A small robot needs a bracket that holds a wheel's gearmotor and, back to back with it, the cup for the wheel's bearings. We need 80 a year, two per robot, the same for left and right.

Datum: the gearbox's face is x = 0, with x outward; the floor plate's top is z = 0; the axle is at y = 0, z 23.3.

The gearmotor, 25 mm across, lies inboard. It has a 7 mm pilot, 2.5 long, and two M3 threads at y ±8.5, level with the axle. The cup, 31 mm across, sits outboard. Its 9 mm spigot, 2.5 long, slips over the pilot, and the same two screws hold both. The floor plate has M3 clearance holes at x −13, y ±10, with screws coming from below; no spanner reaches in under the motor.

The body shell leaves a radius of 33 mm round the axle. At worst the tread, at x 27, pushes up with 60 N. Use is dry and indoors.

One fold makes the whole part: a foot on the floor plate and an upright cheek between motor and cup. It is 3 mm mild steel, laser-cut, bent to an inner radius of 3 mm and zinc-plated.

The wheel tries to lift the foot about its screws. The moment there is 60 N × 40 mm = 2.4 N m. Across the two holes 27.6 mm of width remains, so the stress is 2,400 / 41 mm³ = 58 MPa, far below the steel's yield of 235 MPa.

The cheek is 36 mm wide with a round top, and has a 9.2 mm hole for the cup's spigot. The spigot centres the cup on the gearbox, so the bracket's own holes need no fine tolerance. The foot has two 4.2 mm holes for self-clinching M3 nuts, since nobody can hold a loose nut under the motor.

CAD program (CadQuery, mm):

```python
"""Motor bracket. An angle between each gearmotor and its wheel carrier, the cup for the wheel's bearings.

The origin lies on the table under the middle of the robot's axle, with x outward and z up; the brief's datum is at x = 71, z = 30.7.
"""

import cadquery as cq

AXLE_Z = 54  # also the tyre's radius
M3_CLEAR = 3.4
CLINCH_HOLE = 4.2
FLOOR = 4
FLOOR_Z = 26.7
DECK_Z = FLOOR_Z + FLOOR
MOTOR_X = 71
MOTOR_SCREWS = 17
BRACKET, BRACKET_W, BRACKET_FOOT, BRACKET_SCREWS = 3, 36, 49, [(58, -10), (58, 10)]
CARRIER_SPIGOT = (9, 2.5)
UP = (0, 0, 1)
LEFT = (1, 0, 0)


def bend(plane, centre, radius, thickness, width):
    """A quarter turn of sheet under and to the right of centre."""
    ring = (
        cq.Workplane(plane)
        .center(*centre)
        .circle(radius + thickness)
        .circle(radius)
        .extrude(width / 2, both=True)
    )
    quarter = (
        cq.Workplane(plane)
        .center(centre[0] + 10, centre[1] - 10)
        .rect(20, 20)
        .extrude(width / 2, both=True)
    )
    return ring.intersect(quarter)


BRACKET_CORNER = (MOTOR_X - BRACKET, DECK_Z + 2 * BRACKET)


def bracket_foot(end):
    holes = (
        cq.Workplane("XY", origin=(0, 0, DECK_Z))
        .pushPoints(BRACKET_SCREWS)
        .circle(CLINCH_HOLE / 2)
        .extrude(BRACKET)
    )
    return (
        cq.Workplane("XY", origin=(BRACKET_FOOT, 0, DECK_Z))
        .box(end - BRACKET_FOOT, BRACKET_W, BRACKET, centered=(False, True, False))
        .edges("|Z and <X")
        .fillet(3)
        .cut(holes)
    )


def bracket_cheek(foot):
    """The cheek that takes the motor, x up from the axle, down to z = foot."""
    drop = AXLE_Z - foot
    flat = (
        cq.Sketch()
        .circle(BRACKET_W / 2)
        .push([(-drop / 2, 0)])
        .rect(drop, BRACKET_W)
        .reset()
        .clean()
        .circle(CARRIER_SPIGOT[0] / 2 + 0.1, mode="s")
        .push([(0, -MOTOR_SCREWS / 2), (0, MOTOR_SCREWS / 2)])
        .circle(M3_CLEAR / 2, mode="s")
        .reset()
    )
    return (
        cq.Workplane(cq.Plane(origin=(MOTOR_X, 0, AXLE_Z), xDir=UP, normal=LEFT))
        .placeSketch(flat)
        .extrude(BRACKET)
    )


result = (
    bracket_foot(BRACKET_CORNER[0])
    .union(bend("XZ", BRACKET_CORNER, BRACKET, BRACKET, BRACKET_W))
    .union(bracket_cheek(BRACKET_CORNER[1]))
)
```
